- Underside of a hinged lid over two tank mouths. With a separate roof it forms a hollow lid.
- Datum: the sealing plane, z = 0, upward positive; x from the centre, y to the rear.
- Foam seals press on it from below: a ring of 94 mm at (0, -85), and a frame of 204 × 144 mm at (0, 132).
- The first tank must breathe through the lid.
- The second tank is under a blower's suction of up to 13 kPa.
- Two friction hinges, 3 N m each, axis at y = 257, z = 5.5. Their leaves are 60 mm wide, centred at x = ±95, with M4 threads 18 mm to either side at y = 225. Their screws come from above, through a steel plate of 60 × 24 × 2 mm over each leaf.
- Two 50 N magnets, 20 mm across, hang under it at (±60, -240).
- The roof's screw bosses end at z = 32.5, at (±85, -150), (±110, 10) and (±128, 110).
- A 6 mm cable enters at (0, 231).
- Needed: 1,000 a year.

The seals want one flat, closed surface, and everything else must keep out of it. I mould the tray in ABS with a flat 2.5 mm floor. All screws, magnets and the cable hole lie outside the two seals. The only opening inside them is the 6 mm vent over the first tank.

Six wells rise from the floor to the roof's bosses, so the screws go in from below and the roof needs no screw holes. They narrow from 14 to 10 mm, which gives draft and leaves room for a driver.

Hinges and suction load the tray most. Each leaf lies in a recess, with 4.5 mm holes for its screws. A rib on each side of the recess leads the 3 N m into floor and rear wall. The outer ribs start 122 mm ahead of the hinge axis, the inner ones 207 mm, and all rise to 23 mm above the floor. Two bosses with 3.3 mm pilot holes take the magnets' tapping screws.

A plain floor over the second tank is too weak. Inside the seal, 13 kPa on 190 × 130 mm presses it down with about 310 N. At 2.5 mm and E = 2,300 MPa a plain floor sags by 2.4 mm if its edges are clamped and by 8 mm if they are free, with up to 17 MPa, where I allow ABS 10 MPa under lasting load. Ribs for the hinges alone stiffen only its rear half. So four ribs, 1.6 mm thick and 15 mm high, cross the floor at x = ±21 and ±62.5, from y = 50 to 214. Those at ±62.5 are the inner hinge ribs, carried forward. The four bring the sag down to about 0.5 mm and the stress to 8 MPa.

The model, in CadQuery:

```python
"""Lid tray. The sealing plane lies at z = 29.5 here; x and y are the brief's."""

import math
import cadquery as cq

THIN = 2.5  # small mouldings
TOP_BOWS = (1200, 1100, 4000)  # radii of nose, flank and tail
DECK_Z = 27
LID_TRAY = [(29.5, 115, -221, 58, 168, 218, 24), (48, 115, -221, 61, 170, 219, 25), (57, 115, -221, 67, 172, 220, 28)]
BOSS_D, BOSS_PILOT = 8, 3.3  # for 4.2 tapping screws
CUP_HOLE = 4.5
HINGE_X = 95
HINGE_Y = 257
HINGE_W = 60
HINGE_T = 5
HINGE_MOVING = (18, -32)
HINGE_RIB_Y, HINGE_RIB_T, HINGE_RIB_TOP = 130, 1.6, 55  # a rib on each side of a hinge's seat leads its torque into the tray's floor and wall
MOUTH_RIB_X, MOUTH_RIB_Y, MOUTH_RIB_TOP = 21, (50, 214), 47  # with the inner hinge ribs, they hold the floor against the blower's suction
LID_SCREWS, LID_CUP_Z = [(85, -150), (110, 10), (128, 110)], 62  # all outside the seals
LID_MAGNET, LID_BOSS_TOP = (60, -240), 42  # two of 50 N hold the lid down; its seals push back with 76 N there at most
FILLER_Y = -85
VENT_D = 6
LID_CABLE, LID_CABLE_D = (0, 231), 14
SIDES = (1, -1)
FAR = 1500


def both(points):
    """The points and their mirror images across x = 0."""
    return [(s * p[0], *p[1:]) for p in points for s in SIDES]


def cones(points, start, end, d, d_end):
    """Upright cones at the points, from z = start to z = end."""
    cone = cq.Solid.makeCone(d / 2, d_end / 2, end - start)
    return cq.Workplane("XY", origin=(0, 0, start)).pushPoints(points).eachpoint(lambda loc: cone.moved(loc))


def bow(a, b, radius):
    """Centre of the large arc that wraps the circles a and b, each (x, y, radius), on the right of the way from a to b."""
    way = cq.Vector(b[0] - a[0], b[1] - a[1])
    p, q = radius - a[2], radius - b[2]
    along = (p * p - q * q + way.Length**2) / (2 * way.Length)
    across = cq.Vector(-way.y, way.x).normalized()
    return cq.Vector(a[0], a[1]) + way.normalized() * along + across * math.sqrt(p * p - along * along)


def plan(row, inset=0):
    """The eight arcs of a row, on z = 0."""
    front, rear = row[1:4], row[4:7]
    corners = [(-front[0], *front[1:]), front, rear, (-rear[0], *rear[1:])]
    radii = (*TOP_BOWS, TOP_BOWS[1])
    sides = [bow(corners[k], corners[(k + 1) % 4], radii[k]) for k in range(4)]
    centres = [cq.Vector(c[0], c[1]) for c in corners]
    edges = []
    for k in range(4):
        n = (k + 1) % 4
        side, start, corner, after = sides[k], centres[k], centres[n], sides[n]
        for centre, radius, a, b in (
            (side, radii[k], start - side, corner - side),
            (corner, corners[n][2], corner - side, corner - after),
        ):
            a, b = a.normalized(), b.normalized()
            points = [centre + way * (radius - inset) for way in (a, (a + b).normalized(), b)]
            edges.append(cq.Edge.makeThreePointArc(*points))
    return cq.Wire.assembleEdges(edges)


def hull(rows, inset=0):
    wires = [plan(row, inset).translate(cq.Vector(0, 0, row[0])) for row in rows]
    return cq.Workplane(obj=cq.Solid.makeLoft(wires, True))


def raised(rows, bottom=0, top=0):
    """The rows with the first and the last moved up."""
    return [(rows[0][0] + bottom, *rows[0][1:]), *rows[1:-1], (rows[-1][0] + top, *rows[-1][1:])]


def tray_body(inset):
    def seat(grow):
        return cq.Sketch().rect(HINGE_W + 2 * grow, 80 + 2 * grow).vertices().fillet(3 + grow).reset()

    body = hull(raised(LID_TRAY, inset, 0.01 * inset), 1.1 * inset)
    for s in SIDES:
        body = body.cut(
            cq.Workplane("XY", origin=(s * HINGE_X, HINGE_Y - 2, DECK_Z))
            .placeSketch(seat(2 + inset), seat(1 + inset).moved(cq.Location(cq.Vector(0, 0, HINGE_T + 1 + inset))))
            .loft(ruled=True)
        )
    wells = cones(both(LID_SCREWS), DECK_Z, LID_CUP_Z - THIN + inset, 14 + 2 * inset, 10 + 2 * inset)
    return body.cut(wells), wells


def hinge_screws(leaf):
    return both([(HINGE_X + s * leaf[0], HINGE_Y + leaf[1]) for s in SIDES])


def ribs():
    """One on each side of each hinge's recess, and two between them; the inner four cross the second tank's mouth."""
    floor, (front, rear) = LID_TRAY[0][0] + 1, MOUTH_RIB_Y
    hinge = [(HINGE_Y, floor), (HINGE_Y, HINGE_RIB_TOP), (HINGE_Y - 50, HINGE_RIB_TOP)]
    mouth = [(front + 1, MOUTH_RIB_TOP), (front, floor)]
    outlines = [
        (HINGE_X + HINGE_W / 2 + THIN, [*hinge, (HINGE_RIB_Y, floor)]),
        (HINGE_X - HINGE_W / 2 - THIN, [*hinge, (HINGE_Y - 75, MOUTH_RIB_TOP), *mouth]),
        (MOUTH_RIB_X, [(rear, floor), (rear - 1, MOUTH_RIB_TOP), *mouth]),
    ]
    return [
        cq.Workplane("XY", origin=(x, HINGE_Y - 100, floor))
        .rect(HINGE_RIB_T + 0.3, 300)
        .workplane(offset=HINGE_RIB_TOP - floor)
        .rect(HINGE_RIB_T - 0.3, 300)
        .loft(ruled=True)
        .intersect(cq.Workplane("YZ").polyline(outline).close().extrude(200, both=True))
        for x, outline in both(outlines)
    ]


outer, bores = tray_body(0)
inner, cups = tray_body(THIN)
below = cq.Workplane("XY", origin=(0, 0, LID_TRAY[0][0])).rect(2 * FAR, 2 * FAR).extrude(-FAR)
tray = outer.union(cups).cut(inner).cut(bores).cut(below)

room = tray_body(THIN / 2)[0]
for rib in ribs():
    tray = tray.union(rib.intersect(room))

tray = tray.union(cones(both([LID_MAGNET]), LID_TRAY[0][0], LID_BOSS_TOP, BOSS_D + 0.5, BOSS_D))

holes = (
    cq.Workplane("XY", origin=(0, 0, DECK_Z))
    .pushPoints(both([LID_MAGNET]))
    .circle(BOSS_PILOT / 2)
    .pushPoints(both(LID_SCREWS) + hinge_screws(HINGE_MOVING))
    .circle(CUP_HOLE / 2)
    .pushPoints([LID_CABLE])
    .circle(LID_CABLE_D / 2)
    .pushPoints([(0, FILLER_Y)])  # the clean tank breathes through the lid
    .circle(VENT_D / 2)
    .extrude(LID_CUP_Z)
)

result = tray.cut(holes)
```
